A powder feeder's cabinet needs its left wall, which also carries one edge of the removable back panel. One a cabinet, 60 a year.

Datum: the cabinet's outer rear left corner, at the floor.
- The front panel's edge ends 410 mm forward of this corner, in the plane of the wall.
- A 6 mm steel top plate rests on the wall 884 mm up. With full hoppers it loads the wall with about 400 N.
- The back panel lies against the cabinet's rear. Its M4 screws are 42 mm from the corner, 122, 442 and 762 mm up, and go into nuts fixed inside.
- At the rear, an opening at least 320 mm wide must stay free in the 460 mm wide cabinet; the right wall is as deep at the back as this one.
- Metal dust; painted white.

One sheet with one bend makes both the wall and the rear flange, so there is no seam at the corner. DC01, 2 mm thick, bends cleanly and welds to the front panel and the top plate.

The wall is 410 mm deep and 884 mm high. The load is small: 400 N on 410 x 2 mm is 0.5 MPa. The bend stiffens the rear edge, and the welded front panel holds the other.

The flange is 56 mm wide. That puts the screw holes 14 mm from its free edge, which leaves room for a weld nut behind each. Between two such flanges the opening is 460 − 2 x 56 = 348 mm wide.

The three 6 mm holes are cut by the laser before bending. Nuts welded behind them let the back panel come off from outside with one key. Their threads are masked when the cabinet is painted.

The nuts set the size of the holes: an M4 hexagon weld nut to DIN 929 centres itself with a 6 mm collar, 1.5 mm more than the usual 4.5 mm clearance hole for the screw.

The model, in CadQuery:

```python
"""Feeder side. The datum, the cabinet's outer rear left corner at the floor, is at (-802, 840, 0); x runs to the right, y to the rear and z up."""

import cadquery as cq

SKIN = 2
FEEDER = (-802, -342, 400, 840)
FEEDER_HIGH = 884
FEEDER_X, FRONT_RETURN, RETURN = sum(FEEDER[:2]) / 2, 30, 56  # flanges; the rear ones carry the back panel
NUT_COLLAR = 6  # an M4 weld nut, DIN 929, centres itself in its hole with this collar
FEEDER_BACK_HOLES = [(-188, z) for z in (-320, 0, 320)]

left, front, rear = FEEDER[0], FEEDER[2] + FRONT_RETURN, FEEDER[3]
inner = SKIN  # bend radii
outer = inner + SKIN

panel = (
    cq.Workplane("XY")
    .moveTo(left, front)
    .lineTo(left, rear - outer)
    .tangentArcPoint((outer, outer))
    .lineTo(left + RETURN, rear)
    .lineTo(left + RETURN, rear - SKIN)
    .lineTo(left + outer, rear - SKIN)
    .tangentArcPoint((-inner, -inner))
    .lineTo(left + SKIN, front)
    .close()
    .extrude(FEEDER_HIGH)
)

back_holes = (
    cq.Workplane("XZ", origin=(FEEDER_X, rear, FEEDER_HIGH / 2))
    .pushPoints(FEEDER_BACK_HOLES)
    .circle(NUT_COLLAR / 2)
    .extrude(SKIN, both=True)
)

result = panel.cut(back_holes)
```
